When the rope of a petrol engine's starter is pulled, two opposite pawls swing out and turn the crankshaft through this part, which sits on the face of the flywheel's fan under an M16 flange nut (34.5 mm flange), located by two 6 mm pegs at 25 mm radius. Measured from that face, the pawls lie between 38 and 43.7 mm, reaching 42 mm radius at rest and 50 mm when out; an 80 mm disc turns just below them, and the rope reel begins at 48 mm. The pull gives up to 20 N m, the running engine then overruns the pawls at 3,000 rpm, and 20,000 are needed a year.

The drive has to reach from the fan's face up to the pawls, round a disc, and let go of the pawls at speed. A cup does that: 90 mm inside, so it clears the disc by 5 mm and the resting pawls by about 3 mm, and 47 mm high overall, just short of the reel.

Four notches in the rim, 34 mm wide and 12 mm deep, catch the pawls within a quarter turn and leave about 3 mm above and below them. Four equal notches let both pawls push together and keep the cup balanced.

At 20 N m each pawl pushes with about 220 N. On 5.7 mm of a 2 mm edge that is 19 MPa, low for DC01. The cup is drawn once, as its blank of about 160 mm is only 1.7 times its mean diameter of 92 mm and DC01 takes about 1.9, then pierced for nut and pegs, tumbled and zinc-plated.

The model, in FreeCAD:

```python
"""Starter cup, from its open rim at z = 0 to the fan's face at z = 47."""

import FreeCAD as App
import Part
from FreeCAD import Vector

SHEET = 2
PEG_R = 25
PEG = 6
CUP = 90
CUP_T = SHEET
CUP_H = 45


def cup_form(skin):
    height = CUP_H + skin
    form = Part.makeCylinder(CUP / 2 + skin, height)
    top = [e for e in form.Edges if e.CenterOfMass.z > height - 0.01]
    return form.makeFillet(4 + skin, top)


cup = cup_form(CUP_T).cut(cup_form(0))

cup_holes = [Part.makeCylinder(16.5 / 2, 5, Vector(0, 0, CUP_H - 2))]
for x in (PEG_R, -PEG_R):
    cup_holes.append(
        Part.makeCylinder((PEG + 0.2) / 2, 5, Vector(x, 0, CUP_H - 2))
    )

# each bar cuts two opposite notches in the rim
length = CUP + 20
notches = Part.makeBox(length, 34, 24, Vector(-length / 2, -17, -12))
notches = notches.makeFillet(
    2, [e for e in notches.Edges if e.BoundBox.XLength > 1]
)

result = (
    cup.cut(cup_holes)
    .cut(notches)
    .cut(notches.rotated(Vector(0, 0, 0), Vector(0, 0, 1), 90))
)
Part.show(result)
```
